Background: the plastic cover of a stair climber's drive unit is held at the rear by two hand knobs. Each knob needs something firm to screw into, standing on the battery tray.

Requirements, measured up from the tray's floor:
- Floor: 2.5 mm steel sheet with a 6.6 mm hole, reachable from below
- Underside of the cover: 132.1 mm up, with a rubber grommet lip 1.5 mm thick beneath it
- Knob: M6 thread, reaching 8.6 mm below the grommet
- Battery pack 17 mm in front of the axis; tray edge 19 mm behind
- Hand loads on the cover: 50 N sideways at the top
- The cover comes off often, without tools.
- Splashes are possible.
- 600 a year

The post fills the height up to the grommet: 132.1 - 1.5 = 130.6 mm. The cover then rests on rubber and isn't bent when the knob is tightened.

Drawn 6061-T6 bar of 14 mm keeps its own surface, so only the ends are worked. It needs no coating against splashes, and at about 52 g it weighs a third of a steel one. A sideways push of 50 N gives 50 x 130.6 / 260 = 25 MPa at the foot, where the thread hollows it. The diameter leaves 10 mm to the battery pack.

Both ends are the same: a chamfer and an M6 thread 14 mm deep. The post can't be fitted upside down, and the thread is deeper than the knob's 8.6 mm reach. One screw from below fixes it to the tray.

The part in build123d (millimetres):

```python
"""Cover post."""

from math import acos, radians, sin, tan
from build123d import *

X, Y, Z = Vector(1, 0, 0), Vector(0, 1, 0), Vector(0, 0, 1)
CUT = Mode.SUBTRACT
PITCH = {3: 0.5, 4: 0.7, 5: 0.8, 6: 1.0, 8: 1.25, 10: 1.5, 12: 1.75, 16: 1.5}
TRAY_Z = -40
TRAY_T = 2.5
PACK_Z = TRAY_Z + TRAY_T
POST_D = 14
COVER_T = 2.4
DECK_Z = 97


def profile(*corners):
    """A face from corners (x, y) or (x, y, radius)."""
    points, runs = [Vector(c[0], c[1]) for c in corners], []
    for k, corner in enumerate(corners):
        here, radius = points[k], corner[2] if len(corner) > 2 else 0
        back, on = (points[k - 1] - here).normalized(), (points[(k + 1) % len(points)] - here).normalized()
        half = acos(max(-1, min(1, back.dot(on)))) / 2
        reach = radius / tan(half)
        runs.append([here + back * reach, here + (back + on).normalized() * (radius / sin(half) - radius), here + on * reach] if radius else [here])
    edges = []
    for run, following in zip(runs, runs[1:] + runs[:1]):
        if len(run) > 1:
            edges.append(Edge.make_three_point_arc(*run))
        if (run[-1] - following[0]).length > 1e-6:
            edges.append(Edge.make_line(run[-1], following[0]))
    face = Face(Wire(edges))
    return face if face.normal_at().Z > 0 else -face


def spun(corners, mode=Mode.ADD):
    """Revolves corners (radius, z) about z."""
    revolve(Plane.XZ * profile(*corners), Axis.Z, mode=mode)


def stepped(start, steps, edge=0.5, mode=Mode.ADD):
    """A shaft or a bore along z: steps are (diameter, where it ends). Both ends have a chamfer."""
    corners, z, flare = [(0, start)], start, 1 if mode == CUT else -1
    for k, (d, end) in enumerate(steps):
        first, last = k == 0 and edge, k == len(steps) - 1 and edge
        corners += [(d / 2 + flare * edge, z), (d / 2, z + edge)] if first else [(d / 2, z)]
        corners += [(d / 2, end - edge), (d / 2 + flare * edge, end)] if last else [(d / 2, end)]
        z = end
    spun(corners + [(0, z)], mode)


def at(x, y, z, way=Z, turn=0):
    """A place whose z points along way, and whose x stays as near to the product's as it can."""
    way = Vector(way).normalized()
    across = X - way * way.X if abs(way.X) < 0.99 else Y - way * way.Y
    return Plane((x, y, z), across, way).location * Rot(0, 0, turn)


def drilled(place, *steps, blind=False, countersink=0):
    """A hole from the place, against its z: steps are (diameter, depth). A blind one ends in the drill's point."""
    corners, depth = [(0, 0)], 0
    for d, end in steps:
        corners += [(countersink / 2, 0), (d / 2, (d - countersink) / 2)] if countersink and not depth else [(d / 2, -depth)]
        corners.append((d / 2, -end))
        depth = end
    corners.append((0, -depth - blind * steps[-1][0] / 2 / tan(radians(59))))
    add(place * Solid.revolve(Plane.XZ * profile(*corners), 360, Axis.Z), mode=CUT)


def tapped(place, size, depth):
    drilled(place, (size, depth), (round(size - PITCH[size], 1), depth + 3 * PITCH[size]), blind=True)


length = DECK_Z - COVER_T - 1.5 - PACK_Z

with BuildPart() as part:
    stepped(0, [(POST_D, length)])
    tapped(at(0, 0, 0, -Z), 6, 14)
    tapped(at(0, 0, length), 6, 14)

result = part.part
```
